Two of these plates, 19 mm apart, clamp a front and a rear gearmotor to make one side frame of an indoor rover. Measured from midway between the axles, the output shafts (5.4 mm, with a wheel boss of 7.8 mm round them) are at x ±73, y 0, and each gearmotor rises toward the middle at 56° to the floor. Along that line from the shaft it has a 4 mm pip at 12 mm, two M3 bolts at 20.5 mm, 8.75 mm either side, and a hook 5 mm wide from 31.5 to 35 mm that stands 0.6 mm proud. M3 screws for the deck's brackets sit at x ±29.5, y 49.5, and for spacers at y 39. The deck's underside is at y 56, the floor at y -32.5, and the middle must stay clear up to y 17.5. A wheel pushes up with 5 N, 30 mm outboard of the gap's middle. Yearly need: 8,000.

The gearmotors set the lines of this plate: two legs, 25 mm wide, follow them up at 56° and meet in a beam from 29 to 55.5 mm above the axles. That keeps the middle clear and stops 0.5 mm short of the deck.

I cut it from 3 mm acrylic by laser, which needs no tool. The overhung wheel loads the outer plate with 5 x (30 + 11) / 22 = 9.3 N. At the bracket holes, 43.5 mm from the axle, that bends the 26.5 mm deep beam with about 1.4 MPa.

The outline and holes are symmetrical about the middle, so the same plate serves inside and outside, left and right. The shaft hole is 9.4 mm and clears the wheel's boss by 0.8 mm all round. A 4.8 mm hole and a 4.3 x 6.6 mm window let pip and hook sink in, so that the case lies flat. The leg ends are rounded to 5 mm.

The model, in build123d:

```python
"""Arch plate."""

from math import cos, radians, sin, tan
from build123d import *

BOTH = (-1, 1)
M3_CLEAR = 3.5
BOLT_X = 20.5
BOLT_PITCH = 17.5
HOOK_X = 31.5
HOOK_L = 3.5
SLOW_TEETH = (0.75, 25, 0.25, 0.92)
THIRD_PINION_Z = 8
OUTPUT_Z = 24
CENTRES = SLOW_TEETH[0] * (OUTPUT_Z + THIRD_PINION_Z) / 2
ARCH_T, WHEELBASE, ARCH_TOP, ARCH_UNDER = 3, 146, 55.5, 29
LEG_ANGLE, LEG_W, LEG_TIP, LEG_CORNER = 56, 25, 12.6, 5
AXLE_HOLE, PIP_HOLE, HOOK_WINDOW = 9.4, 4.8, (4.3, 6.6)
POST_Y, BRACKET_ROW, SPACER_ROW = 29.5, 49.5, 39


def outline(points):
    with BuildSketch(mode=Mode.PRIVATE) as sketch:
        with BuildLine():
            Polyline(*points, close=True)
        make_face()
    face = sketch.sketch.faces()[0]
    return face if face.normal_at().Z > 0 else -face


slope = radians(LEG_ANGLE)

def edge(height, side):
    return WHEELBASE / 2 - height / tan(slope) + side * LEG_W / 2 / sin(slope), height

def tip(side):
    return (WHEELBASE / 2 + LEG_TIP * cos(slope) + side * LEG_W / 2 * sin(slope),
            -LEG_TIP * sin(slope) + side * LEG_W / 2 * cos(slope))

half = [edge(ARCH_UNDER, -1), tip(-1), tip(1), edge(ARCH_TOP, 1)]
legs = Pos(WHEELBASE / 2, 0) * Rot(Z=180 - LEG_ANGLE), Pos(-WHEELBASE / 2, 0) * Rot(Z=LEG_ANGLE)
with BuildPart() as plate:
    with BuildSketch() as sketch:
        add(outline([*half, *[(-x, y) for x, y in reversed(half)]]))
        fillet(sketch.vertices().sort_by(Axis.Y)[:4], LEG_CORNER)
        with Locations(*[(end * POST_Y, row) for end in BOTH for row in (BRACKET_ROW, SPACER_ROW)]):
            Circle(M3_CLEAR / 2, mode=Mode.SUBTRACT)
        with Locations(*legs):
            Circle(AXLE_HOLE / 2, mode=Mode.SUBTRACT)
            with Locations((CENTRES, 0)):
                Circle(PIP_HOLE / 2, mode=Mode.SUBTRACT)
            with Locations(*[(BOLT_X, side * BOLT_PITCH / 2) for side in BOTH]):
                Circle(M3_CLEAR / 2, mode=Mode.SUBTRACT)
            with Locations((HOOK_X + HOOK_L / 2, 0)):
                Rectangle(*HOOK_WINDOW, mode=Mode.SUBTRACT)
    extrude(amount=ARCH_T)

result = plate.part
```
